- Job: the one endless seal of a sliding gate that shuts a round-ended wafer slit, 32 × 222 mm, between two vacuum chambers.
- Datum: the gate's shoulder face, centre line and mid-thickness. The gate is 11 mm thick and 280 mm wide.
- The blade's edge leaves the shoulder 132 mm either side of centre (corner radius 5) and reaches its tip 33 mm ahead, 101 mm either side (radius 14).
- The edge face lies 0.5 to 5.5 mm above mid-thickness. The shoulder face runs from 0.5 mm above to 5.5 mm below; beyond 132 mm either side it is the full 11 mm high.
- The chamber's seat is stepped to match. The gate pushes straight ahead with 910 to 1,220 N; a stop ends the travel 0.6 mm after first contact.
- 1e-8 mbar, 5 to 60 °C, traces of WF6 and NF3.
- 400 a year.

The two faces lie at different heights, so the loop has to change level without a joint. The front run follows the blade's edge 3 mm above mid-thickness. At 134.5 mm either side of centre it turns through a half circle of 3 mm radius and returns along the shoulder, 3 mm below.

FKM is compression moulded straight onto the gate, so there is no groove to trap gas and no loose ring to roll out. The bead is 4.2 mm wide at its foot, which fits the 5 mm edge. Its sides taper to a 0.55 mm crest radius, so the mould pulls off and the contact starts narrow.

It stands about 3 mm high, so 0.6 mm of travel is 20% squeeze on the straight runs. The slanting flanks see only 0.4 mm, about 13%; their tightness has to be tested.

The model, in build123d:

```python
"""Gate seal. One loop for a round-ended slit of 32 x 222: round the blade, a U at each end, back along the shoulder."""

from build123d import *

STEP = 33
ROOT_Y, ROOT_R, TIP_Y, TIP_R = 132, 5, 101, 14
BEAD_W, BEAD_H, BEAD_R, BEAD_Z, BEAD_TURN_Y = 4.2, 3.6, 0.55, 3, 134.5
BLADE_HALF = [(-STEP, -TIP_Y, TIP_R), (0, -ROOT_Y, ROOT_R)]


def both_halves(half):
    return half + [(x, -y, *rest) for x, y, *rest in reversed(half)]


with BuildPart() as seal:
    with BuildLine(Plane.XY.offset(BEAD_Z)) as path:
        Polyline(*[(x, y) for x, y, _ in both_halves([(0, -BEAD_TURN_Y, 0)] + BLADE_HALF[::-1])])
    edge = path.wire()
    for x, y, r in both_halves(BLADE_HALF):
        edge = edge.fillet_2d(r, [edge.vertices().sort_by_distance((x, y, BEAD_Z))[0]])
    with BuildSketch(Plane.XZ.offset(BEAD_TURN_Y), mode=Mode.PRIVATE) as bead:
        Polygon((0, BEAD_Z - BEAD_W / 2), (0, BEAD_Z + BEAD_W / 2), (-BEAD_H, BEAD_Z), align=None)
        fillet(bead.vertices().sort_by(Axis.X)[0], BEAD_R)
    sweep(bead.sketch, edge)
    turn = revolve(bead.sketch.faces(), Axis((0, -BEAD_TURN_Y, 0), (1, 0, 0)), 180)
    mirror(turn, Plane.XZ)
    extrude(bead.sketch.moved(Pos(0, 0, -2 * BEAD_Z)), 2 * BEAD_TURN_Y, dir=(0, 1, 0))

result = seal.part
```
